- Squeezes a slotted collet onto a servo motor's shaft so that friction carries 68 N m, at up to 4,000 rpm.
- Datum z = 0 at the collet's root, positive toward the motor.
- Collet: 34.95 outside, 1.5 wall, three slits, ending at z = 13.
- A reducing sleeve in the collet has a lip, 38 diameter, z = 13 to 14. That lip should keep the collar from sliding off while slack.
- Room: 90 diameter cavity, from a wall at z = -1 to the motor's pilot at z = 15.5.
- A 5 mm hex key reaches in from one side, square to the axis, 24 off it, at z = 7.
- Motor shaft 24 diameter inside the sleeve.
- Dry, closed space; 3,000 a year.

One key position means one tangential screw and one slit. The collar is 42CrMo4, turned from tube, then counterbored, tapped and slit in one holding so that the screw stays square to the slit. Nickel plating protects it.

The bore is 35, a slip fit on the collet. With a width of 14 it takes an M6 head in an 11 mm counterbore; an M8 head, 13 across, would leave 0.5 on each side. The screw, 24 off the axis, leaves 3.2 of steel between its clearance hole and the bore.

At 17 N m, oiled, the class 12.9 screw should hold about 130 N m on a clean 24 shaft, or 85 if the shaft is oily. That is to be tested.

A recess of 38.5, 1.2 deep, takes the sleeve's lip, which keeps the slack collar on. A flat 3.9 deep, roughly opposite the screw, balances it.

The model, in OpenSCAD:

```openscad
// Clamp collar.

$fn = 180;

BREAK = 0.3;
EDGE = 0.5;
FILLET = 0.5;
COLLET_D = 35;
SLIT_W = 1.5;
COLLAR_D = 60;
COLLAR_W = 14;
CLAMP_OFFSET = 24;
CLAMP_HEAD_ROOM_D = 11;
CLAMP_SEAT = 6;
// a flat opposite the screw balances the collar
BALANCE_DEPTH = 3.9;
BALANCE_ANGLE = 13;
SLEEVE_LIP_D = 38;
SLEEVE_LIP_T = 1;
// the lip lies in this recess and keeps the slack collar on
LIP_ROOM_D = SLEEVE_LIP_D + 0.5;
LIP_ROOM_L = SLEEVE_LIP_T + 0.2;
SCREW_D = 6;
SCREW_HOLE_D = 6.6;
eps = 0.01;

// The closed outline, in radius and z.
module half_section() {
    bore = COLLET_D / 2;
    rim = COLLAR_D / 2;
    room = LIP_ROOM_D / 2;
    floor_z = COLLAR_W - LIP_ROOM_L;

    polygon(concat(
        [
            [bore, EDGE], [bore + EDGE, 0],
            [rim - EDGE, 0], [rim, EDGE],
            [rim, COLLAR_W - EDGE], [rim - EDGE, COLLAR_W],
            [room + BREAK, COLLAR_W], [room, COLLAR_W - BREAK]
        ],
        [for (a = [0 : 7.5 : 90])
            [room - FILLET + FILLET * cos(a), floor_z + FILLET - FILLET * sin(a)]],
        [[bore + BREAK, floor_z], [bore, floor_z - BREAK]]
    ));
}

module clamp_screw() {
    translate([0, CLAMP_OFFSET, COLLAR_W / 2])
        rotate([0, -90, 0]) {
            translate([0, 0, -COLLAR_D / 2])
                cylinder(d = SCREW_D, h = COLLAR_D / 2 + eps);
            cylinder(d = SCREW_HOLE_D, h = COLLAR_D / 2);
            translate([0, 0, CLAMP_SEAT])
                cylinder(d = CLAMP_HEAD_ROOM_D, h = COLLAR_D / 2);
        }
}

difference() {
    rotate_extrude() half_section();

    translate([-SLIT_W / 2, 0, -eps])
        cube([SLIT_W, COLLAR_D, COLLAR_W + 2 * eps]);

    clamp_screw();

    rotate([0, 0, BALANCE_ANGLE - 90])
        translate([COLLAR_D / 2 - BALANCE_DEPTH, -COLLAR_D / 2, -eps])
            cube([2 * BALANCE_DEPTH, COLLAR_D, COLLAR_W + 2 * eps]);
}
```
